Water from hosing down stands for a while on the floor of our robot's turning table. An access opening in that floor leads to the base below, and the joint under its cover must keep the water out.

Measured from the opening's centre, the opening is 96 × 76 mm with 10 mm corners. It lies in a machined pad about 152 × 132 mm. The steel cover is 150 × 130 mm with 12 mm corners, and four M6 screws hold it on a 126 × 106 mm rectangle. Round each screw a washer, 12 mm across and 1.6 mm thick, lies between pad and cover and fixes the gap.

The joint is opened for service now and then. It sees water and dust at 0 to 45 °C, but no oil. Thirty robots a year have one each.

With the gap fixed at 1.6 mm, thickness decides the squeeze. A solid 2 mm sheet would be pressed by 0.4 mm, a fifth, but only near the screws. Solid rubber pressed that far pushes back with 1 MPa or more, or 27 N on each millimetre of a 27 mm band. Between screws 126 mm apart, this load would bow the 4 mm steel cover by about 1.2 mm, so the middle of a long side would lose most of its squeeze and might leak.

So I make the gasket from 3 mm closed-cell EPDM sponge of a soft grade. The washers press it by 1.4 mm, nearly half, at about 0.1 MPa, and the cover bows by only about 0.1 mm. Sponge of 2 mm would not do: it can come 0.4 mm thin, which leaves no squeeze at all.

EPDM suits water and weather, and no oil reaches this joint. At 30 a year I cut it by laser from sheet, without a tool.

The outline follows the cover, 150 × 130 mm with 12 mm corners, and the inside follows the opening. That leaves a sealing band 27 mm wide on every side.

The four holes are 14 mm, so each 12 mm washer has 1 mm of room round it and cannot pinch the rubber. They are centred on the corner radii, which leaves an even 5 mm of rubber outside them. Between each hole and the opening there are 18 mm, so water that gets in at a screw still meets a sealed band.

The model, in FreeCAD:

```python
"""Hatch gasket."""

import FreeCAD as App
import Part
from FreeCAD import Vector

WASHER = {6: (6.4, 12)}  # ISO 7089
HATCH = dict(length=150, width=130, opening=(96, 76), screws=(126, 106))
HATCH_SPONGE = 3  # soft closed-cell EPDM, which the washers stop at 1.6


def rounded_block(length, width, height, radius):
    """A block centred on the Z axis, standing on XY, with rounded upright edges."""
    block = Part.makeBox(length, width, height, Vector(-length / 2, -width / 2, 0))
    upright = [e for e in block.Edges if e.BoundBox.ZLength > height / 2]
    return block.makeFillet(radius, upright)


def make_hatch_gasket():
    """Under the turntable's hatch."""
    gasket = rounded_block(HATCH["length"], HATCH["width"], HATCH_SPONGE, 12)
    gasket = gasket.cut(rounded_block(*HATCH["opening"], HATCH_SPONGE, 10))
    dx, dy = HATCH["screws"]
    for x in (-dx / 2, dx / 2):
        for y in (-dy / 2, dy / 2):
            hole = Part.makeCylinder(WASHER[6][1] / 2 + 1, HATCH_SPONGE, Vector(x, y, 0))
            gasket = gasket.cut(hole)
    return gasket


result = make_hatch_gasket()
Part.show(result)
```
